This bush is the bearing between an aluminium connecting rod and the crankpin of a small two-stroke. The rod's eye is 6.00 mm in diameter and 4 mm wide, with a 1 mm oil hole at mid-width. The hardened pin is 4.97 mm. It grows from a web 0.3 mm in front of the rod's face, with a 0.5 mm root radius, so the radius reaches 0.2 mm into the eye. Peak load is 866 N at 28,000 rpm. The only lubricant is castor oil carried in the methanol fuel. The fitter can't be expected to line up any hole. One per engine, 3,000 a year.

The pin's surface runs at 7.3 m/s under 866 / (4.97 × 3.45) = 50.5 MPa with little oil, which calls for phosphor bronze. Bore and outside are turned in one chucking so that the thin wall is even.

The outside is 6.02, a 0.02 press in the eye, with a 0.15 lead at the end that enters first. Pressing closes the bore by about 0.01, so it is reamed to 5.02 and ends with 0.04 of running clearance. The web end has a 0.3 chamfer for the crankpin's root radius. In a bush as long as the rod is wide, it would clear the radius only while the rod stands off the web. Nothing but the web stops the rod from sliding forward, and after 0.1 of the 0.3 gap the chamfer's inner edge would run onto the radius. So the bush is 3.75 long and its web end sits 0.25 below the rod's face, with the hole and groove at the rod's mid-width. The edge then stays 0.05 clear of the radius even with the rod against the web. This costs little: the full length would still bear 866 / (4.97 × 3.7) = 47 MPa. The rod lies on a flat plate while a 5.9 punch, which can follow the bush into the eye, presses it in from the web side until it meets the plate.

Oil comes through a 1 mm hole. A groove 0.8 wide and 0.16 deep round the outside joins it to the rod's hole, however the bush is turned. Under the groove 0.34 of wall remains.

The part in CadQuery (millimetres):

```python
"""Big-end bush, with the rod's face on z = 0. It starts below the face, so that the chamfer clears the crankpin's root even with the rod against the web; the groove joins the oil holes however the bush is turned."""

import cadquery as cq

PRESS = 0.02
CRANKPIN_D = 5
BUSH_D, BUSH_CHAMFER, BUSH_LEAD, OIL_GROOVE_D, OIL_GROOVE_W = 6, 0.3, 0.15, 5.7, 0.8
BUSH_SINK = 0.25  # from the rod's face to the bush, at the web end
BUSH_BORE = CRANKPIN_D + PRESS  # reamed over size before it is pressed in, which closes it by 0.01
ROD_W = 4
BIG_END_D = 8.5
OIL_D = 1
OIL_ANGLE = 135

BUSH_PROFILE = [(BUSH_D + PRESS, BUSH_SINK), (BUSH_D + PRESS, ROD_W - BUSH_LEAD), (BUSH_D + PRESS - 2 * BUSH_LEAD, ROD_W)]
BUSH_INSIDE = [(BUSH_BORE + 2 * BUSH_CHAMFER, BUSH_SINK), (BUSH_BORE, BUSH_SINK + BUSH_CHAMFER), (BUSH_BORE, ROD_W)]

bush = (
    cq.Workplane("XZ")
    .polyline([(d / 2, z) for d, z in BUSH_PROFILE + BUSH_INSIDE[::-1]])
    .close()
    .revolve(360, (0, 0, 0), (0, 1, 0))
)

oil_groove = (
    cq.Workplane("XY", origin=(0, 0, (ROD_W - OIL_GROOVE_W) / 2))
    .circle(BIG_END_D / 2)
    .circle(OIL_GROOVE_D / 2)
    .extrude(OIL_GROOVE_W)
)

oil_hole = (
    cq.Workplane("XZ", origin=(0, 0, ROD_W / 2))
    .circle(OIL_D / 2)
    .extrude(-BIG_END_D / 2)
    .rotate((0, 0, 0), (0, 0, 1), OIL_ANGLE)
)

result = bush.cut(oil_groove).cut(oil_hole)
```
